Shoulder and elbow of a robot's right arm each need a body that holds two drives at right angles. Origin: where the hinge axis (x) crosses the arm's axis (z, down negative).

- Hinge drive: 62 mm in diameter, along x. Its mounting face is at x = 28, its rear end at -34. Four M3 on a 53 mm circle and two 4 mm torque pins at radius 26.5 mm. Its 42 mm output hub passes forward.
- Twist drive: 62 mm in diameter, along z, from -89 up to -32. It hangs on a ring, 62 mm in diameter, from -89 to -96. The ring has four radial M3 threads at -92 and two radial 4 mm pins at -92.5.
- Fork round the cage: inner faces at x = ±35, root 42 mm from the hinge axis. The cage swings up to 150° in it.
- Plugs and leads must reach both drives. Each drive has a socket on either side, facing ±y: the hinge drive's at x = -25, the twist drive's at z = -36. A cable tie at z = -42 holds the leads to a rear corner of the cage.
- Each drive gives 37 N m at its peak.
- 40 a year.

Two bores must cross squarely and stay so under 37 N m. Milling both seats into one block of 6061 does that without a joint to adjust.

The cage is 68 mm wide, 1 mm clear of the fork on each side. Round the hinge its radius is 35 mm, well short of the fork's root. Two 6 mm ears carry the hinge drive. The front ear takes its screws and pins: 37 / (2 × 0.0265) = 698 N a pin, or about 72 MPa in shear on its diamond-shaped end. The rear ear is bored 62.04 mm, so the drive slides in from behind. That bore breaks through the ear's rounded corners: level with the hinge axis only a strip of 2.4 × 2.9 mm is left on each side. So the front ear's screws, in two rows 37.5 mm apart, must be able to hold the drive square alone: 37 / (2 × 0.0375) = 493 N a screw, which an M3 bears easily.

Below, a sleeve with 3 mm walls holds the twist drive, with four 30 × 25 mm windows to save mass. One side of the upper part is open for plugs and leads. The other has a 3.5 mm wall that stops just below the hinge axis. A notch in its top lets in the hinge drive's plug on that side, and a 36 × 33 mm window the twist drive's. The cable tie goes through that window and one in the rear ear.

The two bores meet at the bottom of the rear ear and would leave a feather edge. A notch 18 mm wide removes it.

The part in build123d (millimetres):

```python
"""Right arm cage."""

import math
from functools import cache
from typing import NamedTuple
from build123d import *

SLIP = 0.04
LEAD_IN = 0.4
PITCH = {2: 0.4, 2.5: 0.45, 3: 0.5, 4: 0.7, 5: 0.8, 6: 1, 8: 1.25}
CLEARANCE = {2: 2.4, 2.5: 2.9, 3: 3.4, 4: 4.5, 5: 5.5, 6: 6.6}
COUNTERBORE = {2.5: 5.2, 3: 6.2, 4: 8.2, 5: 9.5}
FLAT = "ISO10642"
BUTTON = "ISO7380"
KNEE_BEARING = "NKIA5901"
BEARINGS = {"6801": (12, 21, 5, 14.9), "6802": (15, 24, 5, 17.9), "6804": (20, 32, 7, 23.8), "6004": (20, 42, 12, 26.6), KNEE_BEARING: (12, 24, 16, 16)}  # bore, outside, width, inner ring
WAVE_GAP = 1
DOWEL = (4, 8)
HEAVY_DOWEL = (5, 12)


class Connector(NamedTuple):
    """A keyed socket and its plug, for supply, return and CAN."""
    name: str
    sold_as: str
    thick: float
    wide: float
    long: float  # the socket
    mated: float
    lead: float
    grams: int  # each half
    pins: tuple  # along its width: 48 V, return, the CAN pair; then the hole of a power pin


FLAT_XT30 = Connector("Flat bus", "XT30PW (2+2), 60 V 15 A, 30 A peak", 5.4, 13.6, 11, 20, 3.5, 2, (4, -1, -5.2, 2))  # lies on the board; leads of 2.5 mm2
XT30 = Connector("Bus", "XT30PB (2+2), 60 V 15 A, 30 A peak", 5.4, 13.6, 10, 19, 3.5, 2, FLAT_XT30.pins)  # stands on the board, with an elbow plug
XT60 = Connector("Leg bus", "XT60PB with CAN pins, 60 V 30 A, 60 A peak", 8.2, 21, 12, 22, 4.4, 5, (6.4, -0.8, -7.4, 4.4))  # likewise; leads of 4 mm2


class Module(NamedTuple):
    """One size of joint module. Its output face is z = 0 and its body lies toward -z."""
    name: str
    d: float  # housing
    case_d: float  # reducer
    case_length: float
    output_d: float
    output_holes: tuple  # count, circle, thread
    mount_holes: tuple
    case_screws: tuple  # count, circle, thread, length, counterbore depth
    cover_screws: tuple  # count, circle, thread, length
    stator: tuple  # outside, bore, length
    bearing: str
    tube_d: float
    board_d: float
    room: float  # over the board
    ratio: int
    rated: float  # N m: motor x ratio x 0.75 (strain wave) or 0.85 (cycloidal), or what the reducer bears, if that is less
    peak: float  # the reducer's rating for repeated peaks, to which the driver holds the motor
    speed: float  # degrees a second
    connector: Connector
    o_ring: tuple  # bore and cord, between reducer and housing
    encoder_d: float  # the output's, over the driver board

    @property
    def z(self):
        """Levels along the axis."""
        width = BEARINGS[self.bearing][2]
        front = -self.case_length - 1
        rear = front - width - self.stator[2] - 2
        board = rear - width - 4
        floor = board - BOARD_T - self.room
        return {"web": -self.case_length, "front bearing": front, "stator": front - width - 1, "rear bearing": rear + WAVE_GAP, "pilot": rear,
                "shield": rear - 2, "cover": rear - 4, "board": board, "floor": floor, "back": floor - COVER_WALL}


SMALL = Module("Small", 62, 62, 21, 42, (6, 27, 3), (4, 53, 3), (4, 56, 2.5, 20, 5), (4, 56.5, 2.5, 16), (50, 30, 12), "6801", 8, 50, 4.9, -120, 27, 37, 300, FLAT_XT30, (45, 1), 25)
MEDIUM = Module("Medium", 80, 80, 26, 56, (6, 36, 4), (4, 69, 4), (4, 72, 3, 25, 6), (4, 74, 2.5, 16), (66, 40, 15), "6801", 8, 66, 4.9, -100, 34, 57, 300, XT30, (60, 1), 25)
LARGE = Module("Large", 120, 114, 31, 76, (8, 52, 5), (8, 130, 4), (6, 96, 4, 25, 11), (8, 114, 2.5, 12), (108, 70, 16), "6804", 14, 90, 5.9, -45, 83, 175, 360, XT60, (79, 1), 34)
BOARD_T, COVER_WALL = 1.6, 1.5
CASE_FACE = -1
LARGE_DOWELS = (52.5, 74)
CAGE_HALF, CAGE_EAR_T, CAGE_R, CAGE_BOX, CAGE_D, CAGE_RING_T = 34, 6, 35, -57, 68, 7
CAGE_RELIEF = (-9, 9, -33, -25, 2.7)  # a notch in the rear ear: its sides, bottom, top and corner radius
TWIST_Z = -90  # output face of the twist module below the hinge
HUB_BODY_D = 42
X, Y, Z = Vector(1, 0, 0), Vector(0, 1, 0), Vector(0, 0, 1)
CUT = Mode.SUBTRACT
DOWN = (Align.CENTER, Align.CENTER, Align.MAX)


def polar(r, angle, centre=(0, 0)):
    return centre[0] + r * math.cos(math.radians(angle)), centre[1] + r * math.sin(math.radians(angle))


def joined(arcs):
    """A face from corners, each a point or the start, middle and end of an arc."""
    edges = []
    for here, after in zip(arcs, arcs[1:] + arcs[:1]):
        if len(here) == 3:
            edges.append(Edge.make_three_point_arc(*here))
        if (here[-1] - after[0]).length > 1e-6:
            edges.append(Edge.make_line(here[-1], after[0]))
    return Face(Wire(edges))


def outline(*corners):
    """A polygon; a third number rounds that corner."""
    points, arcs = [Vector(*c[:2]) for c in corners], []
    for k, corner in enumerate(corners):
        p = points[k]
        if len(corner) < 3:
            arcs.append((p,))
            continue
        a, b = (points[k - 1] - p).normalized(), (points[(k + 1) % len(points)] - p).normalized()
        half = math.acos(a.dot(b)) / 2
        run, rise = corner[2] / math.tan(half), corner[2] / math.sin(half) - corner[2]
        arcs.append((p + a * run, p + (a + b).normalized() * rise, p + b * run))
    return joined(arcs)


def belt(*wheels):
    """The outline that runs anticlockwise round circles (x, y, r); a negative r is a hollow, 0 a corner."""
    leave = [math.atan2(b[1] - a[1], b[0] - a[0]) - math.acos((a[2] - b[2]) / math.dist(a[:2], b[:2])) for a, b in zip(wheels, wheels[1:] + wheels[:1])]
    arcs = []
    for k, (x, y, r) in enumerate(wheels):
        sweep = (leave[k] - leave[k - 1]) % math.tau - (math.tau if r < 0 else 0)
        arcs.append(tuple(Vector(*polar(r, math.degrees(leave[k - 1] + sweep * t), (x, y))) for t in ((0, 0.5, 1) if r else (0,))))
    return joined(arcs)


def disc(d, x=0, y=0):
    return Face(Wire.make_circle(d / 2, Plane((x, y, 0))))


def window(x0, x1, y0, y1, r=0):
    return outline(*[(x, y, r) if r else (x, y) for x, y in ((x0, y0), (x1, y0), (x1, y1), (x0, y1))])


def prism(sketch, along, start, end, mode=Mode.ADD):
    """Extrudes a sketch along "x" (drawn in y, z), "y" (drawn in x, z), "z", or the normal of a plane."""
    plane = {"x": Plane.YZ, "y": Plane.XZ, "z": Plane.XY}[along] if isinstance(along, str) else along
    way = -plane.z_dir if isinstance(along, str) and along == "y" else plane.z_dir
    extrude((plane.location * sketch).translate(way * start), amount=end - start, dir=way, mode=mode)


def frame(origin, z=Z, x=None):
    return Plane(origin, x_dir=x, z_dir=z).location


def spots(way, points):
    """Places on a face that looks along way."""
    return tuple(frame(p, way) for p in points)


def circle(count, d, z=0, start=None, way=Z):
    """A bolt circle about z, symmetric about the x axis."""
    first = 180 / count if start is None else start
    return spots(way, [(*polar(d / 2, first + 360 * k / count), z) for k in range(count)])


def holes(places, d, depth, countersink=0):
    with Locations(*places):
        Cylinder(d / 2, depth, align=DOWN, mode=CUT)
        if countersink:
            Cone(d / 2, countersink / 2, (countersink - d) / 2, align=DOWN, mode=CUT)


def seat(place, d, depth):
    """A fitting bore with its lead-in."""
    holes([place], d, depth, d + 2 * LEAD_IN)


class Bolts(NamedTuple):
    """Like screws: places on the face that they enter, and grip, the depth at which their thread begins to hold."""
    places: tuple
    standard: str
    m: float
    length: float
    grip: float
    sink: float = 0

    @property
    def name(self):
        return f"{self.standard} M{self.m:g}x{self.length:g}"

    @property
    def head(self):
        return 0.1 if self.standard == FLAT else self.sink

    @property
    def thread(self):
        return math.ceil(2 * (self.head + self.length - self.grip + 1.6 * PITCH[self.m])) / 2

    def at(self, *frames):
        return self._replace(places=tuple(f * p for f in frames for p in self.places))

    def mouths(self):
        return [p * Pos(0, 0, -self.grip) for p in self.places]


def clear(*sets):
    """Clearance holes, with countersink or counterbore."""
    for b in sets:
        holes(b.places, CLEARANCE[b.m], b.grip + 1, round(2.24 * b.m + 0.2, 1) if b.standard == FLAT else 0)
        if b.sink:
            holes(b.places, COUNTERBORE[b.m], b.sink)


class Dowels(NamedTuple):
    """Like dowels: places on the joint's face, looking toward the piece that they are pushed through or that is laid on them."""
    places: tuple
    size: tuple = DOWEL

    def at(self, *frames):
        return self._replace(places=tuple(f * p for f in frames for p in self.places))

    def facing(self):
        """The same, for blind holes in the piece that is laid on them."""
        return self._replace(places=tuple(p * Rot(180, 0, 0) for p in self.places))


def dowel_bores(s, through):
    """Reamed holes through the piece that lies on them."""
    holes([p * Pos(0, 0, through) for p in s.places], s.size[0], through)


def mount_bolts(m, standard, length, grip, sink=0):
    """From the front into the reducer's case."""
    count, d, thread = m.mount_holes
    return Bolts(circle(count, d, CASE_FACE + grip), standard, thread, length, grip, sink)


def case_dowels(m):
    """Two diamond pins carry the torque of the reducer's case: from its face into the link, or from the large one's back into the housing's web."""
    if m is LARGE:
        radius, angle = LARGE_DOWELS
        return Dowels(spots(-Z, [(*polar(radius, a), m.z["web"]) for a in (-angle, angle)]), HEAVY_DOWEL)
    places = spots(Z, [(*polar(m.mount_holes[1] / 2, a), CASE_FACE) for a in (-67.5, 67.5)])
    return Dowels(places, HEAVY_DOWEL if m is MEDIUM else DOWEL)


HINGE_MODULE = frame((CAGE_HALF - CAGE_EAR_T - CASE_FACE, 0, 0), X, Y)
CAGE_BOTTOM = TWIST_Z - CASE_FACE - CAGE_RING_T
EAR_MOUNT_BOLTS = mount_bolts(SMALL, FLAT, 12, CAGE_EAR_T)
RING_BOLTS = Bolts(tuple(frame((*polar(CAGE_D / 2, a), CAGE_BOTTOM + 4), (*polar(1, a), 0)) for a in range(0, 360, 90)), BUTTON, 3, 8, (CAGE_D - SMALL.d) / 2)
RING_DOWELS = Dowels(tuple(frame((*polar(SMALL.d / 2 - 1, a), CAGE_BOTTOM + CAGE_RING_T / 2), (*polar(1, a), 0)) for a in (-67.5, -112.5)))


@cache
def make_arm_cage():
    inner = CAGE_HALF - CAGE_EAR_T
    with BuildPart() as cage:
        prism(belt((0, 0, CAGE_R), (-CAGE_R, CAGE_BOX, 0), (CAGE_R, CAGE_BOX, 0)), "x", -CAGE_HALF, CAGE_HALF)
        prism(window(-CAGE_HALF, CAGE_HALF, -CAGE_R, CAGE_R, 12), "z", CAGE_BOX, CAGE_R, Mode.INTERSECT)
        prism(disc(CAGE_D), "z", CAGE_BOTTOM, CAGE_BOX)
        prism(window(-inner, inner, CAGE_BOX + 8, CAGE_R + 10, 6.5), "y", -CAGE_R, CAGE_R - 3.5, CUT)
        prism(window(-inner, inner, -3, CAGE_R + 10, 6.5), "y", 0, CAGE_R, CUT)
        prism(window(-inner, 8 - inner, -9.5, 8, 3), "y", CAGE_R - 3.5, CAGE_R, CUT)  # lets the plug in
        seat(frame((0, 0, CAGE_BOTTOM), -Z), SMALL.d + SLIP, -CAGE_BOTTOM - SMALL.d / 2)
        seat(frame((-CAGE_HALF, 0, 0), -X), SMALL.d + SLIP, 2 * CAGE_HALF - CAGE_EAR_T)
        prism(window(*CAGE_RELIEF), "x", -CAGE_HALF, -inner, CUT)  # where the two seats run into each other, so that no feather edge is left
        prism(disc(HUB_BODY_D + 3), "x", inner, CAGE_HALF, CUT)
        prism(window(-18, 18, -45, -12, 3), "y", CAGE_R - 12, CAGE_R, CUT)
        prism(window(-20, 20, -49, -39, 3), "x", -CAGE_HALF, CAGE_HALF, CUT)
        for along in "xy":
            prism(window(-15, 15, CAGE_BOTTOM + 11, CAGE_BOX - 3, 3), along, -CAGE_D / 2, CAGE_D / 2, CUT)
        holes(spots(Y, [(x, CAGE_R, z) for x in (-15, 15) for z in (-7, -51)]), 2.8, 4)
        clear(EAR_MOUNT_BOLTS.at(HINGE_MODULE), RING_BOLTS)
        dowel_bores(case_dowels(SMALL).at(HINGE_MODULE), CAGE_EAR_T)
        dowel_bores(RING_DOWELS, 5)
    return cage.part


piece = make_arm_cage()

result = mirror(piece, Plane.XZ)
```
